- The long beam of a robot's sheet-gripping tool; it reaches flat into a press.
- Datum: the robot's tool face. The beam may begin 20 mm from it.
- Root: a steel shoe 136 mm wide, from 20 to 100 mm, with four M10 threads at 96 × 48 mm centred at 60 mm.
- Three round cross bars, 25 mm thick, lie across it at 600, 750 and 1,100 mm. Each has two M8 threads 96 mm apart.
- A vacuum ejector is fixed at 124 mm by two M5 screws, 70 mm apart across the beam.
- Users add fittings with M8 screws, in steps of 50 mm.
- Load: a 20 kg sheet centred at 817 mm, doubled for acceleration.
- Its weight is lost to the payload. 800 a year.

Weight and thickness both count inside a press, so the beam is a 136 × 25 mm flat bar of 6061-T6, 1,156 mm long. Two windows 56 mm wide take out about 3.6 kg and leave two 40 mm rails. A web between the windows and one at the tip tie the rails together.

The most stressed section is at the first pair of fitting holes, 200 mm out. There 400 N × 617 mm = 247 N m from the sheet acts on two rails of 31 mm net width, which is 38 MPa. Stiffness matters more: the resting sheet bends the beam by about 3 mm where it hangs.

Each cross bar lies in a groove 6 mm deep and 22 mm wide. At that depth the bar is 21.4 mm wide, so the groove keeps it square.

Nineteen pairs of 9 mm holes at 50 mm pitch serve the three bars and later fittings. The bar is sawn, then windows and grooves are routed.

The part in CadQuery (millimetres):

```python
"""Boom frame."""

import math
import cadquery as cq

PITCH = {3: 0.5, 4: 0.7, 5: 0.8, 6: 1, 8: 1.25, 10: 1.5, 12: 1.75, 16: 2, 20: 2.5, 24: 3, 36: 3}
CLEAR = {3: 3.4, 4: 4.5, 5: 5.5, 6: 6.6, 8: 9, 10: 11, 12: 13.5, 16: 17.5, 20: 22, 24: 26}  # ISO 273 medium
ADAPTER_T = 20
SHOE_L = 80
FRAME_W = 136
FRAME_T = 25
FRAME_END = 1176
RAIL_W = 40
FRAME_WINDOWS, FRAME_HOLES = [(150, 800), (840, 1140)], range(200, 1150, 50)  # along the boom, from the flange
BAR_AT = (600, 750, 1100)
BAR_SUNK = 6
DRILL_POINT = 140


def tapped(size, length):
    """The cutter for a tapped hole that runs along +y from the origin."""
    drill = size - PITCH[size]
    depth = length + 3 * PITCH[size]
    tip = depth + drill / 2 / math.tan(math.radians(DRILL_POINT / 2))
    return (
        cq.Workplane("XY")
        .polyline([(0, 0), (size / 2, 0), (size / 2, length), (drill / 2, length), (drill / 2, depth), (0, tip)])
        .close()
        .revolve(360, (0, 0, 0), (0, 1, 0))
    )


RAIL_GAP, FRAME_Y = FRAME_W - RAIL_W, -FRAME_T / 2
EJECTOR_Z = 124
EJECTOR_CIRCLE = 70
BAR_GROOVE = 22

frame = (
    cq.Workplane("XY", origin=(0, 0, ADAPTER_T))
    .box(FRAME_W, FRAME_T, FRAME_END - ADAPTER_T, centered=(True, True, False))
)

for start, end in FRAME_WINDOWS:
    window = (
        cq.Workplane("XY", origin=(0, 0, (start + end) / 2))
        .box(FRAME_W - 2 * RAIL_W, 2 * FRAME_T, end - start)
        .edges("|Y")
        .fillet(8)
    )
    frame = frame.cut(window)

for z in BAR_AT:
    frame = frame.cut(cq.Workplane("XY", origin=(0, FRAME_Y, z)).box(FRAME_W, 2 * BAR_SUNK, BAR_GROOVE))

# root screws
frame = (
    frame.copyWorkplane(cq.Workplane("XZ", origin=(0, FRAME_Y, ADAPTER_T + SHOE_L / 2)))
    .rarray(RAIL_GAP, SHOE_L - 32, 2, 2)
    .hole(CLEAR[10])
)

# ejector screws
for x in (-EJECTOR_CIRCLE / 2, EJECTOR_CIRCLE / 2):
    frame = frame.cut(tapped(5, 12).translate((x, FRAME_Y, EJECTOR_Z)))

# grid
frame = (
    frame.copyWorkplane(cq.Workplane("XZ", origin=(0, FRAME_Y, 0)))
    .pushPoints([(x, z) for z in FRAME_HOLES for x in (-RAIL_GAP / 2, RAIL_GAP / 2)])
    .hole(CLEAR[8])
)

result = frame
```
